A crop-spraying drone has a frame of two flat plates whose inner faces are 40 mm apart, and the gap round its nose must be closed against spray and dust. Measured from the frame's centre, with the nose toward -y, both plates have a straight front edge at y = -292, corners at (±114, -292) rounded to 62 mm, and sides that run back to (±151, -229), where the arms leave the frame and the wall has to end. Both plates have 3.4 mm holes at (0, -287.5), (±100, -283) and (±140.5, -238). The part carries no flight load, is hosed down daily, and 300 are needed a year.

The wall follows a curved edge and must be held at five points on both plates. A bent strip would need separate posts for the screws, so I mould wall and posts as one piece in glass-filled nylon.

The mould parts at half height. From there every face draws in by 0.55° toward both plates, so the wall is 2.5 mm thick in the middle and 2.1 mm at its edges. It follows the plates' outline and stops at y = -230, just short of the arms.

Five round bosses, 7 mm across at mid-height, stand at the plates' holes and blend into the wall. Each has a pilot hole from both ends, 2.3 mm at the mouth and 1.9 mm in the middle, for 2.9 mm tapping screws. No inserts or nuts are needed.

The part in CadQuery (millimetres):

```python
"""Nose wall."""

import math
import cadquery as cq

BOTH = (1, -1)
FRAME_H = 40
NOSE = [(114, -292), (151, -229)]  # right half of the outline
NOSE_R = 62
WALL_T, WALL_BOSS, WALL_PILOT = 2.5, 7, 2.3
WALL_SCREWS = [(0, -287.5), *((s * x, y) for s in BOTH for x, y in ((100, -283), (140.5, -238)))]


def nose_plate(z, inset):
    """A thin plate on height z with the nose's outline, drawn in by inset."""
    half = [NOSE[0], (NOSE[-1][0] + 18.5, NOSE[-1][1] + 31.5)]
    outline = cq.Workplane("XY", origin=(0, 0, z)).polyline(half + [(-x, y) for x, y in half[::-1]]).close()
    if inset:
        outline = outline.offset2D(-inset, "intersection")
    return outline.extrude(1).edges("|Z").edges("<Y").fillet(NOSE_R - inset)


def nose_wall_section(z):
    """Its section at a height above or below its middle, from where every face draws in by half a degree."""
    thin = abs(z) * math.tan(math.radians(0.55))
    above = cq.Workplane("XY", origin=(0, NOSE[-1][1] - 1 - thin, z)).box(400, 100, 1, centered=(True, False, False))
    bosses = cq.Workplane("XY", origin=(0, 0, z)).pushPoints(WALL_SCREWS).circle(WALL_BOSS / 2 - thin).extrude(1)

    def on_boss(edge):
        c = edge.Center()
        return any(
            abs(math.dist((c.x, c.y), p) - WALL_BOSS / 2 + thin) < 0.01 and abs(c.y - p[1]) > 0.01
            for p in WALL_SCREWS
        )

    plate = (
        nose_plate(z, thin)
        .cut(nose_plate(z, WALL_T - thin))
        .cut(above)
        .union(bosses)
        .edges("|Z")
        .filter(on_boss)
        .fillet(1 + thin)
    )
    return plate.faces("<Z").wires().val()


wall = cq.Workplane(obj=cq.Solid.makeLoft([nose_wall_section(z) for z in (-FRAME_H / 2, 0, FRAME_H / 2)], True))

pilot = (
    cq.Workplane("XZ")
    .polyline([
        (0, -FRAME_H / 2),
        (WALL_PILOT / 2, -FRAME_H / 2),
        (WALL_PILOT / 2 - 0.19, 0),
        (WALL_PILOT / 2, FRAME_H / 2),
        (0, FRAME_H / 2),
    ])
    .close()
    .revolve(360, (0, 0, 0), (0, 1, 0))
)
for x, y in WALL_SCREWS:
    wall = wall.cut(pilot.translate((x, y, 0)))

result = wall
```
